Beside a frame plate of an unmanned helicopter, a small control lever rocks on a pivot screw. This part carries the pivot at the right distance from the plate. Distances are from the plate's outer face.

- Plate: 2 mm thick, with a 3.4 mm hole on the pivot's axis, reachable from behind.
- Pivot screw: 4 mm shoulder, which seats at 11.5 mm, and an M3 thread 4 mm long beyond it.
- The lever's bush has an 8 mm flange that runs against the same seat at 11.5 mm.
- Load: a control rod pushes or pulls square to the pivot, 21.5 mm from the plate, with up to 150 N when the servo stalls.
- Engine vibration, outdoors.
- Quantity: 10 a year.

This is a stand-off loaded in bending. At its foot the moment is 150 N × 21.5 mm = 3.2 N m.

I take 8 mm round bar, which gives the bush's flange its full face to run on. With an M3 hole through it, the section modulus is 49 mm³, so the foot sees 65 MPa. 6061-T6 yields near 275 MPa, and steel would add only weight.

The post is not built in, though: one M3 screw clamps its foot to the plate. The foot bears on a ring from 3.4 to 8 mm, which the moment starts to open unless the screw pulls with 3.2 N m / 1.18 mm = 2.7 kN. A class 8.8 screw, tightened to its usual 2.2 kN, lets the foot gape from about 120 N on the rod. So this screw must be class 12.9, with a washer under its head and threadlocker on its thread, and tightened to 3 kN, which takes about 1.8 N m.

One M3 thread runs right through. The pivot screw takes 4 mm of it from the outside, and 7.5 mm remain for a screw that comes through the plate from behind. One drilling and one tap therefore serve both joints and keep them in line.

The post is tapped and parted from bright bar to 11.5 mm. The bar's surface is good as drawn, so only the ends are cut.

The model, in build123d:

```python
"""Lever post."""

from build123d import *

UPPER_Y = 16
UPPER_T = 2
UPPER_OUT = UPPER_Y + UPPER_T
T_LEVER_Y = 29.5
UP, DOWN = (Align.CENTER, Align.CENTER, Align.MIN), (Align.CENTER, Align.CENTER, Align.MAX)


def bore(d, depth, *places):
    with Locations(*places):
        Cylinder(d / 2, depth, align=DOWN, mode=Mode.SUBTRACT)


def tube(d, inside, length):
    with BuildPart() as part:
        Cylinder(d / 2, length, align=UP)
        if inside:
            bore(inside, length, (0, 0, length))
    return part.part


with BuildPart() as part:
    add(tube(8, 3, T_LEVER_Y - UPPER_OUT))

result = part.part
```
